A small brushless motor drives a servo's gear train through this pinion. Distances are from the shoulder where the motor's shaft steps down.
- Shaft end: 1 mm across, 2.1 mm long, with a flat 0.1 mm deep along it.
- It drives a hardened wheel of 52 teeth, module 0.3, 20°, profile shift -0.5, on an axis 9 mm away. The wheel's face lies from 0.65 to 1.55 mm. Ratio 6.5:1.
- A fixed bridge with a 3.8 mm hole is lowered over the pinion after fitting; a bush closes the hole at 4.4 mm.
- Up to 14 mN m at stall and 27,600 rpm; greased.
- It must not slip on the shaft when the car's wheels jam.
- 1,500 a year.

The ratio gives 8 teeth, which at module 0.3 make up the 9 mm centre distance with the wheel. So few teeth would be badly undercut, so the profile is shifted by +0.5, matching the wheel's -0.5.

The tips come to 3.21 mm, which leaves 0.3 mm all round inside the bridge. The root is 1.95 mm and the hole 1.03 mm, so the wall is 0.46 mm. That is thin, but the tooth force is only 0.014 / 0.0012 = 12 N.

Stainless 420 is turned, broached, hobbed, then hardened, because this pinion makes more turns than any other gear. The hole has a flat to match the shaft's: the flat carries the torque, and retaining compound only keeps the pinion in place. It covers the whole 2.1 mm of shaft end, well past the wheel on both sides. The outer end has a 0.25 mm chamfer, which helps the bridge over it.

The part in FreeCAD (millimetres):

```python
"""Motor pinion."""

import FreeCAD as App
import Part
from FreeCAD import Vector
from math import acos, cos, degrees, pi, radians, sin, sqrt, tan


class Gear:
    def __init__(self, module, teeth, pressure, shift, addendum):
        self.module = module
        self.teeth = teeth
        self.pressure = pressure
        self.shift = shift
        self.addendum = addendum


MOTOR_PINION = Gear(0.3, 8, 20, 0.5, 0.85)
BACKLASH = 0.015
SPIGOT_CHAMFER = 0.25
MOTOR_PINION_FACE = 2.1
MOTOR_SHAFT, MOTOR_FLAT, SHAFT_PLAY = 1, 0.1, 0.03  # the motor's shaft has a flat


def polar(r, angle):
    return Vector(r * cos(radians(angle)), r * sin(radians(angle)), 0)


def tip_d(gear):
    return gear.module * (gear.teeth + 2 * gear.shift + 2 * gear.addendum)


def root_d(gear):
    return gear.module * (gear.teeth + 2 * gear.shift - 2.5)


def half_tooth(gear, r, thinner):
    """Half the angle of an involute tooth at radius r, in degrees."""
    pitch_r, pressure = gear.module * gear.teeth / 2, radians(gear.pressure)
    at_r = acos(min(pitch_r * cos(pressure) / r, 1))
    thick = gear.module * (pi / 2 + 2 * gear.shift * tan(pressure)) - thinner
    return degrees(thick / (2 * pitch_r) + tan(pressure) - pressure - tan(at_r) + at_r)


def teeth(gear, thinner=BACKLASH):
    """The outline of a spur gear, with a tooth on +x. Inside the base circle the flanks are radial."""
    outer, inner, pitch = tip_d(gear) / 2, root_d(gear) / 2, 360 / gear.teeth
    foot = max(inner, gear.module * gear.teeth / 2 * cos(radians(gear.pressure)))
    radii = (foot, 0.55 * foot + 0.45 * outer, outer)
    halves = [half_tooth(gear, r, thinner) for r in radii]
    edges = []
    for k in range(gear.teeth):
        middle = k * pitch
        rising = [polar(r, middle - h) for r, h in zip(radii, halves)]
        falling = [polar(r, middle + h) for r, h in zip(radii, halves)][::-1]
        root_start = polar(inner, middle + halves[0])
        root_end = polar(inner, middle + pitch - halves[0])
        if foot > inner:
            edges.append(Part.LineSegment(polar(inner, middle - halves[0]), rising[0]).toShape())
        edges.append(Part.Arc(*rising).toShape())
        edges.append(Part.Arc(rising[-1], polar(outer, middle), falling[0]).toShape())
        edges.append(Part.Arc(*falling).toShape())
        if foot > inner:
            edges.append(Part.LineSegment(falling[-1], root_start).toShape())
        edges.append(Part.Arc(root_start, polar(inner, middle + pitch / 2), root_end).toShape())
    return Part.Face(Part.Wire(edges))


def motor_shaft_outline(play=0):
    r = (MOTOR_SHAFT + play) / 2
    x = r - MOTOR_FLAT
    y = sqrt(r**2 - x**2)
    arc = Part.Arc(Vector(x, y, 0), Vector(-r, 0, 0), Vector(x, -y, 0)).toShape()
    flat = Part.LineSegment(Vector(x, -y, 0), Vector(x, y, 0)).toShape()
    return Part.Face(Part.Wire([arc, flat]))


def turned(*points):
    """A solid turned about z, from the (radius, z) corners of its half section."""
    corners = [Vector(r, 0, z) for r, z in points]
    section = Part.Face(Part.makePolygon(corners + corners[:1]))
    return section.revolve(Vector(0, 0, 0), Vector(0, 0, 1), 360)


def edge_off(d, wide, top):
    """What a chamfer takes from the upper end of a diameter that ends at z = top."""
    return turned((d / 2 - wide, top), (d / 2 + 1, top), (d / 2 + 1, top - wide - 1))


outline, hole = teeth(MOTOR_PINION), motor_shaft_outline(SHAFT_PLAY)
chamfer = edge_off(tip_d(MOTOR_PINION), SPIGOT_CHAMFER, MOTOR_PINION_FACE)
# the seam of the cone lies in a gap between teeth
chamfer = chamfer.rotated(Vector(0, 0, 0), Vector(0, 0, 1), 180 / MOTOR_PINION.teeth)

part = outline.extrude(Vector(0, 0, MOTOR_PINION_FACE))
part = part.cut(chamfer)
part = part.cut(hole.extrude(Vector(0, 0, MOTOR_PINION_FACE)))

result = part
Part.show(result)
```
